Design the bumper that keeps walls off one propeller of a four-rotor toy. The aircraft weighs 0.7 kg and may drift into a wall at 0.5 m/s, which is 0.09 J, all on one bumper.

Datum: rotor axis, x outward along the arm, z = 0 at the body's seam. The blades reach radius 115 and sweep between z = 21 and 31, with their tips near z = 26. A flat wall can come from any direction up to 45° either side of x. Nothing may reach beyond radius 150.

It mounts on the pod's flat underside at z = -19. The pod's side there is a drum of radius 20. There are 1.6 mm pilots, 7.8 deep, at (12.2, ±7.9) for 2 x 10 screws, and a 4.6 mm well at (16.3, 0). A cover's flange fills the middle out to radius 8.6. Owners replace it at home. 120,000 a year.

The wall must meet plastic before it meets a blade, and the plastic must stop it within the gap. I mould the guard in PP-GF30: tough, and stiffer than plain PP.

The rim is 3.3 wide and 6 high, from z = 23 to 29, level with the tips. Its inside radius of 122.7 leaves 7.7 mm. It spans 54.5° to each side, more than the 45° asked.

Three spokes run under the blades, 17 deep and about 2.3 wide at the root where bending is greatest, and 5 deep and 2.6 wide where they turn up to the rim. A collar bears on the drum, so the screws don't take the bump alone, and a peg enters the well. The root is cored out from below to 3 mm under the screw heads.

By estimate the rim gives 0.04 mm/N at the middle spoke, where the 0.09 J pushes it in √(2 x 0.04 x 90) = 2.7 mm. Midway between spokes it gives about 0.23 mm/N and absorbs 7.7² / 0.46 = 129 mJ, more than the 90 asked. This sets the rim's outside radius of 126: a rim at 123 leaves 4.7 mm and absorbs only 53 mJ there, which misses the 0.09 J by 37 mJ, and the wall can push it into the blades.

The part in CadQuery (millimetres):

```python
"""Guard. In a pod's frame: three spokes, deepest at their root on the pod's drum, rise under the blades and carry the rim in the blades' plane."""

import math
import cadquery as cq

DRAFT = 0.6
CLEAR_D = 2.3
TIP_SCREW_X = 16.3
DRUM_Z = -19
PEG_D = 4
GUARD_R = 126  # leaves the rim 7.7 to give before it meets the blades
GUARD_RIM, GUARD_SPAN, SPOKE_W = 3.3, 54.5, 2.8
GUSSET_R, CORNER_R = 7, 3
SPOKE_FLARE, POST_SPANS = 0.15, (3, 1.6)  # degrees; the posts join the middle and the outer spokes to the rim
RIM_Z, RIM_H = 23, 6  # the rim stands round the blades' tips
KNEE, KNEE_H = (119, 19.8), 5  # where a spoke turns up to the rim, 4.5 below the tips
ROOT_R, ROOT_BORE, ROOT_SPAN, ROOT_T = 21.7, 9.6, 62, 9
HEEL_R, HEEL_H = 20.15, 8  # a collar round the pod's drum, against which the spokes bear
GUARD_SCREWS, GUARD_SEAT, ROOT_WALL = ((12.2, 7.9), (12.2, -7.9)), 3, 2.2
SPOKE_ROOT = SPOKE_W + 2 * GUARD_R * math.tan(math.radians(SPOKE_FLARE))


def tan(degrees):
    return math.tan(math.radians(degrees))


def polar(r, degrees):
    return r * math.cos(math.radians(degrees)), r * math.sin(math.radians(degrees))


def turned(points, angle=360):
    """The outline (r, z) revolved about Z, evenly to both sides of +X."""
    part = cq.Workplane("XZ").polyline(points).close().revolve(angle, (0, 0, 0), (0, 1, 0))
    return part.rotate((0, 0, 0), (0, 0, 1), -angle / 2)


def tapered(sketch, z0, z1, draft=DRAFT):
    """The sketch at z0, extruded to z1 and narrowing on the way."""
    part = cq.Workplane("XY").placeSketch(sketch).extrude(abs(z1 - z0), taper=draft)
    if z1 < z0:
        part = part.mirror("XY")
    return part.translate((0, 0, z0))


def both_sides(shape):
    return shape.mirror("XZ", union=True)


def peg(d, length):
    tip = d / 2 - length * tan(DRAFT)
    return turned([(0, 0), (d / 2, 0), (tip, length - 0.5), (tip - 0.4, length), (0, length)])


def guard_back():
    """(r, z) along the top of root plate, heel and spokes, then out under the rim."""
    heel = DRUM_Z + HEEL_H
    return [(ROOT_BORE, DRUM_Z), (HEEL_R, DRUM_Z), (HEEL_R + HEEL_H * tan(1), heel), (ROOT_R + 0.5, heel), KNEE, (GUARD_R - GUARD_RIM - 0.5, RIM_Z), (GUARD_R + 1, RIM_Z)]


def sector(r, start, end, inset):
    """A sector whose straight sides lie inset from the rays at start and end."""
    shift = math.degrees(math.asin(inset / r))
    apex = polar(inset / math.sin(math.radians((end - start) / 2)), (start + end) / 2)
    return (
        cq.Sketch()
        .arc(polar(r, start + shift), polar(r, (start + end) / 2), polar(r, end - shift))
        .segment(polar(r, end - shift), apex)
        .segment(apex, polar(r, start + shift))
        .assemble()
    )


def guard_pockets():
    """They core the root out between the spokes, from below up to the screws' seats."""
    plan = (
        sector(ROOT_R - ROOT_WALL - 0.4, 0, GUARD_SPAN, SPOKE_W / 2)
        .circle(ROOT_BORE + ROOT_WALL, mode="s")
        .vertices()
        .fillet(1)
        .reset()
    )
    return both_sides(tapered(plan, DRUM_Z - ROOT_T - 1, DRUM_Z - GUARD_SEAT))


def guard_outline(grow):
    """The guard in plan. Its outer spokes widen toward the root, which makes up for part of what draft takes from them there."""
    return (
        sector(GUARD_R + grow, SPOKE_FLARE - GUARD_SPAN, GUARD_SPAN - SPOKE_FLARE, -SPOKE_ROOT / 2 - grow)
        .vertices(">X")
        .fillet(CORNER_R + 1.5 + grow)
        .reset()
    )


def guard_window(grow):
    """The opening between two spokes."""
    return (
        sector(GUARD_R - GUARD_RIM + grow, -SPOKE_FLARE, GUARD_SPAN + SPOKE_FLARE, SPOKE_ROOT / 2 - grow)
        .vertices(">X")
        .fillet(GUSSET_R + grow)
        .reset()
        .vertices(">Y")
        .fillet(CORNER_R + grow)
        .reset()
    )


sole, (knee_r, knee_z) = DRUM_Z - ROOT_T, KNEE
bottom, top = sole - 0.5, RIM_Z + 0.5
lean = (top - bottom) * tan(DRAFT)
gap = tapered(sector(GUARD_R + 5, POST_SPANS[0], GUARD_SPAN - POST_SPANS[1], 0.1), knee_z - 2 * KNEE_H, top)

inner = GUARD_R - GUARD_RIM
rim = tapered(guard_outline(0), RIM_Z, RIM_Z + RIM_H + 1).intersect(
    turned([(inner, RIM_Z), (GUARD_R + 1, RIM_Z), (GUARD_R + 1, RIM_Z + RIM_H - 2), (GUARD_R - 1, RIM_Z + RIM_H), (inner + 0.6, RIM_Z + RIM_H), (inner + 0.1, RIM_Z + RIM_H - 0.6)], 180)
)

screw_holes = (
    cq.Workplane("XY", origin=(0, 0, DRUM_Z))
    .pushPoints(GUARD_SCREWS)
    .circle(CLEAR_D / 2)
    .extrude(-ROOT_T)
)

result = (
    tapered(guard_outline(-0.05), top, bottom)
    .cut(both_sides(tapered(guard_window(lean + 0.05), bottom, top)))
    .cut(both_sides(gap))
    .union(tapered(sector(ROOT_R, -ROOT_SPAN, ROOT_SPAN, 0), DRUM_Z + HEEL_H + 0.5, bottom))
    .intersect(turned([*guard_back(), (GUARD_R + 1, RIM_Z - 2), (knee_r + 1, knee_z - KNEE_H), (ROOT_R + 0.5, sole), (ROOT_BORE + ROOT_T * tan(2 * DRAFT), sole)], 180))
    .union(rim)
    .union(peg(PEG_D + 0.35, 3).translate((TIP_SCREW_X, 0, DRUM_Z)))  # enters the screw well at the pod's tip
    .cut(screw_holes)
    .cut(guard_pockets())
)
```
